Please design the stator sheet for a 100 W servo motor. The stack is shrunk into an aluminium housing with a 36.00 mm bore. Inside it turns an eight-pole rotor, 19.7 mm over its band, at 3000 r/min and at most 5000.

There are twelve coils, one to a tooth, each of 54 turns of 0.315 mm wire over 0.13 mm paper. Our winders work only in the open and can't reach through a slot's mouth. In the finished motor the bore must be round and every tooth in its place. Plastic end caps hook into the back of every tooth with a dovetail tongue, 2.5 mm wide at 17.03 mm radius and 2.2 mm at 17.85. A 2 mm pin from outside enters behind one tooth and takes the torque, 0.96 N m at peak. A motor takes 80 sheets, so we need 4 million a year.

Eight poles at 3000 r/min make 200 Hz, for which 0.5 mm M400-50A is fine enough. Four million sheets call for a progressive die, with bonding varnish already on the strip.

To let the winder in, the sheet is stamped as a ring but lanced behind each slot, up to a 0.6 mm hole that leaves a hinge of about 0.5 mm. The stack opens flat as a chain and closes on the same cut faces. At one slot the hole is open to the outside, and there the chain ends.

Teeth are 2.6 mm wide. Each one's flux splits two ways, so the yoke needs 1.3 mm, which is what remains under the dovetail notch. At the eleven hinges only about 1.17 mm remains, 0.65 inside the hole and 0.52 outside it. That is a tenth short, but only over the hole's 0.6 mm, so it costs little. The closing joint has only about 0.65 mm of iron in contact, and that disturbs the field a little. The 20.4 mm bore leaves 0.35 mm to the rotor. The outside is 36.03 mm for the shrink fit.

The part in build123d (millimetres):

```python
"""Stator lamination."""

from math import cos, radians, sin, tan
from build123d import *

SLOTS, STATOR_D, STATOR_BORE, SHRINK_FIT = 12, 36, 20.4, 0.03
SHEET_T = 0.5
TOOTH_W, SHOE_BACK, YOKE_FACE, SLOT_OPENING, SLOT_R = 2.6, 11, 15.7, 1.2, 0.3
HALF_SLOT = 180 / SLOTS
TOOTH_ANGLES = [90 + 360 / SLOTS * k for k in range(SLOTS)]
LANCE_W = 0.02  # a lance takes no metal away and its faces bear on each other; it is drawn as a slit
HINGE_R, HINGE_HOLE_D, CHAIN_ENDS = 17.2, 0.6, TOOTH_ANGLES[6] + HALF_SLOT  # the yoke is lanced from each slot to a hole behind it; where the chain's ends meet, that hole is open to the outside
NOTCH_FLOOR, NOTCH_FLOOR_W, NOTCH_MOUTH_W = 17, 2.6, 2.2  # a dovetail behind each tooth takes its formers, and the winder's gripper


def polar(r, angle):
    return (r * cos(radians(angle)), r * sin(radians(angle)))


def rise(run, angle):
    return run * tan(radians(angle))


def swung(point, angle):
    """A point of the tooth or slot along +X, on the one at that angle."""
    (u, v), (c, s) = point, polar(1, angle)
    return (u * c - v * s, u * s + v * c)


def outline(points, plane=Plane.XY):
    """A closed outline of corners (u, v), or (u, v, radius) where they are rounded."""
    with BuildSketch(plane) as sketch:
        with BuildLine():
            Polyline(*(p[:2] for p in points), close=True)
        make_face()
        for u, v, radius in (p for p in points if len(p) == 3):
            fillet(sketch.vertices().sort_by_distance((u, v, 0))[0], radius)
    return sketch.sketch


def slot_corners():
    """One slot along +X with its opening, as (x, y, corner radius)."""
    shoe, yoke = (swung((u, -TOOTH_W / 2), HALF_SLOT) for u in (SHOE_BACK, YOKE_FACE))
    mouth = shoe[0] + rise(shoe[1] - SLOT_OPENING / 2, HALF_SLOT)
    half = [(STATOR_BORE / 2 - 0.8, SLOT_OPENING / 2, 0.25), (mouth, SLOT_OPENING / 2, 0.25), (*shoe, SLOT_R), (*yoke, SLOT_R)]
    return [*half, (YOKE_FACE / cos(radians(HALF_SLOT)), 0, SLOT_R), *((x, -y, r) for x, y, r in half[::-1])]


def dovetail(to, play=0.0):
    """Corners of the notch behind the tooth along +X, from its floor out to that distance from the axis."""
    slope = (NOTCH_FLOOR_W - NOTCH_MOUTH_W) / (STATOR_D - 2 * NOTCH_FLOOR)
    half = [(u, NOTCH_FLOOR_W / 2 - play - slope * (u - NOTCH_FLOOR), 0.25) for u in (NOTCH_FLOOR + play, to)]
    return [*((u, -v, r) for u, v, r in half), *half[::-1]]


HINGES = [polar(HINGE_R, a + HALF_SLOT) for a in TOOTH_ANGLES if a + HALF_SLOT != CHAIN_ENDS]
CHAIN_GAP = [polar(r, CHAIN_ENDS) for r in (HINGE_R, STATOR_D / 2 + 0.5)]

with BuildPart() as sheet:
    with BuildSketch():
        Circle((STATOR_D + SHRINK_FIT) / 2)
        Circle(STATOR_BORE / 2, mode=Mode.SUBTRACT)
        with PolarLocations(0, SLOTS, HALF_SLOT):
            add(outline(slot_corners()), mode=Mode.SUBTRACT)
        with PolarLocations(0, SLOTS):
            add(outline(dovetail(STATOR_D / 2 + 0.6)), mode=Mode.SUBTRACT)
        with Locations(*HINGES):
            Circle(HINGE_HOLE_D / 2, mode=Mode.SUBTRACT)
        SlotArc(Edge.make_line(*CHAIN_GAP), HINGE_HOLE_D, mode=Mode.SUBTRACT)
        with PolarLocations((YOKE_FACE + HINGE_R) / 2, SLOTS, HALF_SLOT):
            Rectangle(HINGE_R - YOKE_FACE, LANCE_W, mode=Mode.SUBTRACT)
    extrude(amount=SHEET_T)

result = sheet.part
```
